- Houses the motor and four gear stages of a small walking robot; 2 a year, indoors.
- Datum: crankshaft axis and the robot's mid-plane.
- Crankshaft: bush of 6 mm on the left, 11.3 to 13.5 mm out.
- Three 2 mm gear pins, fixed here: 14.25, 28.5 and 42.75 mm ahead. Their pinions start at y = -5.7, -1.2 and 3.3 (right positive). Wheels are 23.2 mm across.
- Motor: axis 54.8 ahead, 7.55 below; can 20 × 15 × 25 mm, face at y = 6, with a 6 mm boss 1.6 mm long. It enters from the left.
- Motor cap closes the motor's cup on the left at y = -19 and presses the motor against its front seat through an O-ring. Screws: 48.8 ahead and 2.75 above, 66.3 ahead and 13.05 below.
- Lid closes the right side at y = 12. Screws: 55.5 ahead and 7 above, 11 behind and 11 above, 11 behind and 11 below.
- All screws into this part are 2.2 mm thread-forming.
- Leg guide: a 4 mm pin on the left, 14.3 to 18.4 mm out, slides 24 ± 6 mm from the crankshaft along a line rising 12° forward; 64 N.
- Tail rod leaves rearward at y = 8 to 11.
- Floor seats: 19 below, at 37 ahead and 3 behind, y = ±9.
- Circuit board: 18.5 above, screws at 39 and 63 ahead, y = ±9.

Every shaft position matters to the teeth, so one print holds an end of each shaft, and the motor. The motor's boss sits in a 1.6 mm bridge, reamed to 6.02 mm in the same jig as the pins' sockets. That sets the first mesh without adjustment.

PA12 powder printing forms the inner posts, the bridge and the motor's cup together. Walls are 1.5 mm, and the cavity clears the wheels by 0.5 mm. The pins stand in blind sockets 4.2 mm deep, on 4.6 mm posts of three heights that also set the pinions' places.

The leg's guide slot is part of the left wall, so it stays true to the crankshaft. It is 4.2 mm wide. The 64 N bears on 3.8 × 4 mm, about 4 MPa. Its closed floor keeps the guide pin from working out of the leg.

Four feet below and four posts above take screws for the floor and the board. A window behind the crankshaft lets the tail rod out.

CAD program (build123d, mm):

```python
"""Gear case. The motor's boss sits in a bridge that is reamed in one jig with the pins' sockets: that sets the first mesh.

The origin is on the ground under the robot's snout: x points to the tail, y to the right, z up. The crankshaft's axis lies at x = 194, z = 44.
"""

import math
from build123d import *

SEAM = 44
PILOT = 1.7
BOSS = 5.4
HIP_X = 194
THROW = 6
GUIDE_ARM = 24
GUIDE_SLOPE = 12
MODULE = 0.5
PINION_TEETH = 12
WHEEL_TEETH = 45
SHIFT = 0.3
CENTRES = MODULE * (PINION_TEETH + WHEEL_TEETH) / 2
END_PLAY = 0.2
LAYSHAFTS = [(HIP_X - k * CENTRES, y) for k, y in ((3, 3.3), (2, -1.2), (1, -5.7))]  # x, and y where the pinion starts
PIN_SOCKET = 4.2
MOTOR_SLOPE = 32
MOTOR_FACE = 6
MOTOR_CAN = (20, 15, 25)
MOTOR_X, MOTOR_Z = LAYSHAFTS[0][0] - CENTRES * math.cos(math.radians(MOTOR_SLOPE)), SEAM - CENTRES * math.sin(math.radians(MOTOR_SLOPE))
MOTOR_BOSS = (6, 1.6)
MOTOR_PILOT = 6.02
CAP_SCREWS = ((MOTOR_X + 6, MOTOR_Z + 10.3), (MOTOR_X - 11.5, MOTOR_Z - 5.5))
CASE_IN, CASE_OUT, GEAR_ROOM, CASE_WALL, MOTOR_ROOM = 12, 13.5, 12.1, 1.5, 0.3
CASE_SCREWS = ((138.5, 51), (205, 55), (205, 33))
CASE_FEET, FOOT_Z = tuple((x, s * 9) for x in (157, 197) for s in (1, -1)), 25
BUSH_SEAT = 6
BUSH_IN = 11.3
ROD_Y = 18.5
GUIDE_SLOT = 4.2
DOWEL = 2
BALL_Y = 9.5
DRIVER_AT = (135, 0, 62.5)
DRIVER_HOLES = ((-4, -9), (-4, 9), (20, -9), (20, 9))
LEFT = (0, -1, 0)
ON_BASE = (Align.CENTER, Align.CENTER, Align.MIN)


def sin(degrees):
    return math.sin(math.radians(degrees))


def cos(degrees):
    return math.cos(math.radians(degrees))


def post(spots, d, z0, z1, mode=Mode.ADD):
    """Upright cylinders, or holes."""
    with Locations(*[(x, y, z0) for x, y in spots]):
        Cylinder(d / 2, z1 - z0, align=ON_BASE, mode=mode)


def barrel(spots, d, y0, y1, mode=Mode.ADD):
    """Cylinders, or holes, across the body."""
    with Locations(*[Location((x, (y0 + y1) / 2, z), (90, 0, 0)) for x, z in spots]):
        Cylinder(d / 2, abs(y1 - y0), mode=mode)


def block(x0, x1, y0, y1, z0, z1, mode=Mode.ADD):
    with Locations(((x0 + x1) / 2, (y0 + y1) / 2, (z0 + z1) / 2)):
        Box(abs(x1 - x0), abs(y1 - y0), abs(z1 - z0), mode=mode)


def lead_in(at, outward, d, size=0.3, mode=Mode.SUBTRACT):
    """A chamfer at the mouth of a bore."""
    with Locations(Plane(at, z_dir=outward).offset(-size)):
        Cone(d / 2, d / 2 + size, size, align=ON_BASE, mode=mode)


DRIVER_POSTS = [(DRIVER_AT[0] + x, y) for x, y in DRIVER_HOLES]


def motor_outline(grow):
    with BuildSketch() as outline:
        with Locations((MOTOR_X, MOTOR_Z)):
            Circle(MOTOR_CAN[0] / 2 + grow)
            Rectangle(30, MOTOR_CAN[1] + 2 * grow, mode=Mode.INTERSECT)
    return outline.sketch


def pin_socket(x, y, s, d):
    """A blind hole for a layshaft's pin, from the face at y toward side s."""
    barrel([(x, SEAM)], d, y, y + s * PIN_SOCKET, Mode.SUBTRACT)
    with Locations(Plane((x, y + s * PIN_SOCKET, SEAM), z_dir=(0, s, 0))):
        Cone(d / 2, 0, 0.3 * d, align=ON_BASE, mode=Mode.SUBTRACT)
    lead_in((x, y, SEAM), (0, -s, 0), d, 0.2)


def case_outline(grow, ears):
    """Round the gear train and the motor, seen from the side."""
    with BuildSketch() as outline:
        SlotCenterPoint(((LAYSHAFTS[0][0] + HIP_X) / 2, SEAM), (HIP_X, SEAM), 2 * (GEAR_ROOM + grow))
        add(motor_outline(MOTOR_ROOM + grow))
        if ears:
            with Locations(*CASE_SCREWS):
                Circle(BOSS / 2)
    return outline.sketch


def case_wall(s, boss):
    """On side s: the seat of the crankshaft's bush, and the cheek with the slot that guides the leg's pin."""
    middle, end = [(HIP_X - r * cos(GUIDE_SLOPE), SEAM + r * sin(GUIDE_SLOPE)) for r in (GUIDE_ARM, GUIDE_ARM + THROW + 0.5)]
    barrel([(HIP_X, SEAM)], boss, s * BUSH_IN, s * CASE_OUT)
    with BuildPart(mode=Mode.PRIVATE) as cheek:
        with BuildSketch(Plane.XZ.offset(-s * CASE_IN)):
            SlotCenterPoint(middle, end, GUIDE_SLOT + 4.4)
        extrude(amount=ROD_Y - 0.4 - CASE_IN, dir=(0, s, 0))
        with BuildSketch(Plane.XZ.offset(-s * (CASE_OUT + 0.5))):
            SlotCenterPoint(middle, end, GUIDE_SLOT)
        extrude(amount=6, dir=(0, s, 0), mode=Mode.SUBTRACT)
    add(cheek.part)
    barrel([(HIP_X, SEAM)], BUSH_SEAT, s * BUSH_IN, s * CASE_OUT, Mode.SUBTRACT)
    lead_in((HIP_X, s * CASE_OUT, SEAM), (0, s, 0), BUSH_SEAT)


MOTOR_BACK = MOTOR_FACE - MOTOR_CAN[2]


def motor_cup():
    with BuildSketch() as outline:
        add(motor_outline(MOTOR_ROOM + CASE_WALL))
        with Locations(*CAP_SCREWS):
            Circle(BOSS / 2)
    return outline.sketch


def tip_diameter(teeth):
    return MODULE * (teeth + 2 + (2 if teeth == PINION_TEETH else -2) * SHIFT)


with BuildPart() as part:
    with BuildSketch(Plane.XZ.offset(-CASE_IN)):
        add(case_outline(CASE_WALL, True))
    extrude(amount=CASE_IN + CASE_OUT)
    with BuildSketch(Plane.XZ.offset(CASE_IN)):
        add(motor_cup())
    extrude(amount=-MOTOR_BACK - CASE_IN)
    post(CASE_FEET, BOSS, FOOT_Z, SEAM - 10)
    post(DRIVER_POSTS, BOSS, MOTOR_Z, DRIVER_AT[2])
    with BuildSketch(Plane.XZ.offset(-CASE_IN)):
        add(case_outline(0, False))
    extrude(amount=2 * CASE_IN, mode=Mode.SUBTRACT)
    with BuildSketch(Plane.XZ):
        add(motor_outline(MOTOR_ROOM))
    extrude(amount=-MOTOR_BACK, mode=Mode.SUBTRACT)
    with BuildSketch(Plane.XZ.offset(-MOTOR_FACE)):  # the bridge
        add(motor_outline(MOTOR_ROOM + CASE_WALL / 2))
        with Locations((LAYSHAFTS[0][0], SEAM)):
            Circle(tip_diameter(PINION_TEETH) / 2 + 0.7, mode=Mode.SUBTRACT)
    extrude(amount=-MOTOR_BOSS[1])
    barrel([(MOTOR_X, MOTOR_Z)], MOTOR_PILOT, MOTOR_FACE, MOTOR_FACE + MOTOR_BOSS[1], Mode.SUBTRACT)
    lead_in((MOTOR_X, MOTOR_FACE, MOTOR_Z), LEFT, MOTOR_PILOT)
    barrel(CAP_SCREWS, PILOT, MOTOR_BACK, MOTOR_BACK + 6, Mode.SUBTRACT)
    case_wall(-1, 10)
    for x, y in LAYSHAFTS:
        barrel([(x, SEAM)], 4.6, -CASE_IN, y - END_PLAY)
        pin_socket(x, y - END_PLAY, -1, DOWEL)
    block(HIP_X + 8, HIP_X + 15, BALL_Y - 2, CASE_IN, SEAM - 5.5, SEAM + 5.5, Mode.SUBTRACT)  # for the tail rod
    barrel(CASE_SCREWS, PILOT, CASE_IN - 6.5, CASE_IN, Mode.SUBTRACT)
    post(CASE_FEET, PILOT, FOOT_Z, FOOT_Z + 5.4, Mode.SUBTRACT)
    post(DRIVER_POSTS, PILOT, DRIVER_AT[2] - 5.6, DRIVER_AT[2], Mode.SUBTRACT)

result = part.part
```
